- Needed: 10,000 a year, to shut the far end of an 8 mm air cylinder that has no connection there
- Datum: the face toward the piston; heights run outward
- Air enters through the cylinder's side, between heights −2.7 and 0.2
- Bore 8 mm from height 0.55 to 2.0, then a 30° cone to 8.5 mm, open at 4.1; below 0.55 a like cone widens it to 8.4 mm at 0.2, for a recess at the air inlet
- A 0.5 mm wire ring retains the cap: centre height 3.15, in a groove 8.85 across that is only 0.175 deep
- To fit the ring, the cap is pushed 0.2 mm deeper
- Sealed by an O-ring 6.4 × 1
- Carries a urethane stop, 5 mm across and 1.8 thick, which stands 0.9 proud
- 35 N outward, from pressure or from the piston resting on the stop; no torque

Everything here is round, so one turning from 6061-T6 bar makes it, followed by anodising. With no torque on it the cap needs no key; the squeeze of the O-ring is enough to stop it drifting round.

It is 3.1 mm thick, which puts its rim against the wire. A 0.33 mm chamfer runs right round that rim and turns the 35 N partly outward, pressing the wire into its shallow groove.

The front is a 7.9 mm spigot. The O-ring groove starts 0.55 mm behind the face, clear of the side inlet and its recess, and squeezes the cord by a fifth. The cone behind it leaves 0.2 mm of float for fitting the wire.

The stop presses into a seat 4.7 mm wide and 0.9 deep, and swells into a 5.1 mm undercut at its floor. That leaves 2.2 mm of solid metal behind the stop, ample for 35 N.

The part in FreeCAD (millimetres):

```python
"""Blind cap."""

import math
import FreeCAD as App
import Part
from FreeCAD import Vector

LEAD_IN = 0.3
RAMP_ANGLE = 30  # of every cone that a seal passes
BORE_D = 8
MOUTH_X = 15.9
CAP_X, CAP_FLOAT = 13.9, 0.2  # a cap is pushed so much deeper, onto the mouth's cone, while its clip goes in
CAP_D, CAP_SPIGOT_D, CAP_T, CAP_LAND = 8.4, 7.9, 3.1, 0.55
CAP_WEDGE = 0.33
GASKET_BORE = 6.4
GASKET_GROOVE_W = 1.3
DAMPER_SEAT_D, DAMPER_SEAT_DEPTH = 4.7, 0.9
DAMPER_RING_D, DAMPER_RING_W = 5.1, 0.5  # the damper swells into this undercut


def ramp(d):
    """The length of the cone from the cylinder's bore to diameter d."""
    return (d - BORE_D) / 2 / math.tan(math.radians(RAMP_ANGLE))


CAP_CONE = [(d, MOUTH_X + CAP_FLOAT + ramp(d) - CAP_X) for d in (CAP_SPIGOT_D, CAP_D)]  # (diameter, height) where it begins and ends


def cap_section():
    """Half the cap's section; z = 0 faces the piston."""
    points = [
        (0, DAMPER_SEAT_DEPTH),
        (DAMPER_RING_D / 2, DAMPER_SEAT_DEPTH),
        (DAMPER_RING_D / 2, DAMPER_SEAT_DEPTH - DAMPER_RING_W),
        (DAMPER_SEAT_D / 2, DAMPER_SEAT_DEPTH - DAMPER_RING_W),
        (DAMPER_SEAT_D / 2, 0),
        (CAP_SPIGOT_D / 2 - LEAD_IN, 0),
        (CAP_SPIGOT_D / 2, LEAD_IN),
        (CAP_SPIGOT_D / 2, CAP_LAND),
        (GASKET_BORE / 2, CAP_LAND),
        (GASKET_BORE / 2, CAP_LAND + GASKET_GROOVE_W),
        (CAP_SPIGOT_D / 2, CAP_LAND + GASKET_GROOVE_W),
        *[(d / 2, z) for d, z in CAP_CONE],
        (CAP_D / 2, CAP_T - CAP_WEDGE),
        (CAP_D / 2 - CAP_WEDGE, CAP_T),
        (0, CAP_T),
    ]
    points.append(points[0])
    return Part.Face(Part.makePolygon([Vector(x, 0, z) for x, z in points]))


cap = cap_section().revolve(Vector(0, 0, 0), Vector(0, 0, 1), 360)

result = cap
Part.show(result)
```
